A wall lamp's housing needs a floor that closes it from below and carries the toggle switch. The housing is a U, 54.4 mm wide and 51.2 mm deep inside, with inner front corners of 13.2 mm radius and the wall as its open side. The floor's underside lies 6.5 mm above the housing's lower rim. The switch has an M6x0.75 bush, 9 mm long, whose axis stands 31 mm from the wall on the centre line. A keyed washer, 0.5 mm thick, lies on top of the floor, and its lug, 2 mm by 0.5 mm, points down 6.4 mm in front of that axis. A 0.6 mm lock washer and a 2 mm nut go on from below. The load is a finger on the lever. Yearly need: 10,000, for dry rooms.

A flat plate is enough for a finger's push, so I blank it from 0.8 mm DC01 in a compound die, with both holes pierced in the same stroke, and tack weld it in before any plastic part is fitted. The outline follows the housing with a gap of 0.1 mm, small and even for welding: 54.2 mm wide and 51.1 mm deep, with 13.1 mm front corners.

The bush passes through a 6.2 mm hole. The lug drops into a 2.4 mm round hole, which takes its 2.1 mm diagonal and stops the switch from turning when the nut is tightened or the lever is pushed.

Washers, plate and nut use 3.9 mm of the 9 mm bush. The nut ends 2.6 mm below the plate, so the 6.5 mm rim hides it.

The part in CadQuery (millimetres):

```python
"""Switch plate. The wall is at x = 0; z = 0 is the plate's underside, 6.5 mm above the housing's lower rim, and z points up."""

import cadquery as cq

HOUSING_D = 52
HOUSING_W = 56
CORNER_R = 14
SHEET, PLATE_T = 0.8, 0.8  # the shell and its end plates
WELD_GAP = 0.1  # round the end plates
SWITCH_X = 31
SWITCH_HOLE = 6.2  # for the M6x0.75 bush
LUG_HOLE, LUG_OFFSET = 2.4, 6.4  # for the keyed washer's lug


def plan(inset):
    """The housing's outline from above, drawn in at the sides and the front."""
    depth = HOUSING_D - inset
    return (
        cq.Sketch()
        .push([(depth / 2, 0)])
        .rect(depth, HOUSING_W - 2 * inset)
        .reset()
        .vertices(">X")
        .fillet(CORNER_R - inset)
        .reset()
    )


def make_top_plate():
    return (
        cq.Workplane("XY")
        .placeSketch(plan(SHEET + WELD_GAP))
        .extrude(PLATE_T)
        .edges("|Z and <X")
        .fillet(PLATE_T / 2)
    )


result = (
    make_top_plate()
    .faces(">Z")
    .workplane(origin=(0, 0, 0))
    .pushPoints([(SWITCH_X, 0)])
    .hole(SWITCH_HOLE)
    .faces(">Z")
    .workplane(origin=(0, 0, 0))
    .pushPoints([(SWITCH_X + LUG_OFFSET, 0)])
    .hole(LUG_HOLE)
)
```
